On our flail mower the hood's top is 3 mm sheet, and its inside is only 36 mm from the blade tips. Branches and stones land on it. Design a second skin that takes those knocks before the hood does.

Measure from the rotor axis, x rearward. The hood's flat top runs from x = -33 to x = 125 mm and lies between side plates 1,010 mm apart, which stand 6 mm above it. Behind x = 128 the hood slopes down at 45 degrees. The hood may be drilled anywhere on the flat, and nuts can be reached from inside until the rotor is fitted.

Wet clippings will find their way underneath and must be able to get out again. The skin carries no other load. One per machine, 300 machines a year.

A raised tray keeps a dent away from the hood, so the top stands 21 mm above it. It is 2 mm DC01, laser-cut and folded; at 300 a year a pressing tool isn't worth having.

The raised part is 910 mm long and reaches from x = -8 to x = 128. Its front and both ends fold down and then out into 22 mm feet. The front foot stops at x = -30, still on the hood's flat. The end feet stop 28 mm short of the side plates.

The rear edge has no flange. That leaves a 19 mm opening along the back, through which clippings can be washed out. The two rear corners are cut off at an angle. Six M6 screws hold the cover, four along the front and one at each end, with nuts inside the hood.

The model, in build123d:

```python
"""Top cover. X counts rearward from the rotor axis, y from midway between the side plates, z up from the hood's flat top."""

import math
from build123d import *

SIDES = (-1, 1)  # left, right
CLEAR = {3: 3.4, 4: 4.5, 5: 5.5, 6: 6.6, 8: 9, 10: 11, 12: 13}
COVER_T = 2
COVER_R = 2
TOP_X, TOP_END_X, TOP_HALF, TOP_HEIGHT, TOP_FOOT = (-8, 128), 100, 455, 21, 22  # the cover on the hood
TOP_SCREWS = [(TOP_X[0] - 13, y) for y in (-435, -145, 145, 435)] + [(82, way * (TOP_HALF + 13)) for way in SIDES]


def polar(radius, angle, centre=(0, 0)):
    return centre[0] + radius * math.cos(math.radians(angle)), centre[1] + radius * math.sin(math.radians(angle))


def heading(a, b):
    return math.degrees(math.atan2(b[1] - a[1], b[0] - a[0]))


def outline(points):
    """A polygon; a corner's third number rounds it."""
    with BuildSketch() as sketch:
        Polygon(*[p[:2] for p in points], align=None)
        for x, y, *radius in points:
            if radius:
                fillet(sketch.vertices().sort_by_distance((x, y, 0))[0], radius[0])
    return sketch.sketch


def corner(before, at, after, first, second):
    """Where two edges meet once they are moved to their left by first and second."""
    a, b = math.radians(heading(before, at)), math.radians(heading(at, after))
    slide = (first * math.cos(b - a) - second) / math.sin(b - a)
    return at[0] - first * math.sin(a) + slide * math.cos(a), at[1] + first * math.cos(a) + slide * math.sin(a)


def strip(points, t, r):
    """The section of folded sheet: t thick to the left of the points, r inside each bend."""
    near, far = [points[0]], [polar(t, heading(*points[:2]) + 90, points[0])]
    for before, at, after in zip(points, points[1:], points[2:]):
        left = math.sin(math.radians(heading(at, after) - heading(before, at))) > 0
        near.append((*at, r + t * left))
        far.append((*corner(before, at, after, t, t), r + t * (not left)))
    return outline([*near, points[-1], polar(t, heading(*points[-2:]) + 90, points[-1]), *far[::-1]])


def prism(sketch, plane, start, end, mode=Mode.ADD):
    extrude(plane.offset(start) * sketch, amount=end - start, dir=plane.z_dir, mode=mode)


def holes(places, d, plane=Plane.XY, start=-2000, end=2000, travel=0, angle=0):
    """Round holes, or slots with that travel."""
    with BuildSketch() as sketch:
        with Locations(*places):
            SlotCenterToCenter(travel, d, rotation=angle) if travel else Circle(d / 2)
    prism(sketch.sketch, plane, start, end, Mode.SUBTRACT)


(front, rear), bend = TOP_X, COVER_T + COVER_R
half, top = TOP_HALF - bend, Plane.XY.offset(TOP_HEIGHT - COVER_T)
with BuildPart() as cover:
    prism(outline([(front + bend, -half), (TOP_END_X + 4, -half), (rear, 60 - half), (rear, half - 60), (TOP_END_X + 4, half), (front + bend, half)]), top, 0, COVER_T)
    prism(strip([(front + bend + 1, TOP_HEIGHT), (front, TOP_HEIGHT), (front, COVER_T), (front - TOP_FOOT, COVER_T)], COVER_T, COVER_R), Plane.XZ, 1 - half, half - 1)
    for way in SIDES:
        section = [(way * (half - 1), TOP_HEIGHT), (way * TOP_HALF, TOP_HEIGHT), (way * TOP_HALF, COVER_T), (way * (TOP_HALF + TOP_FOOT), COVER_T)]
        prism(strip(section[::-way], COVER_T, COVER_R), Plane.YZ, front + bend + 1, TOP_END_X)
    holes(TOP_SCREWS, CLEAR[6])

result = cover.part
```
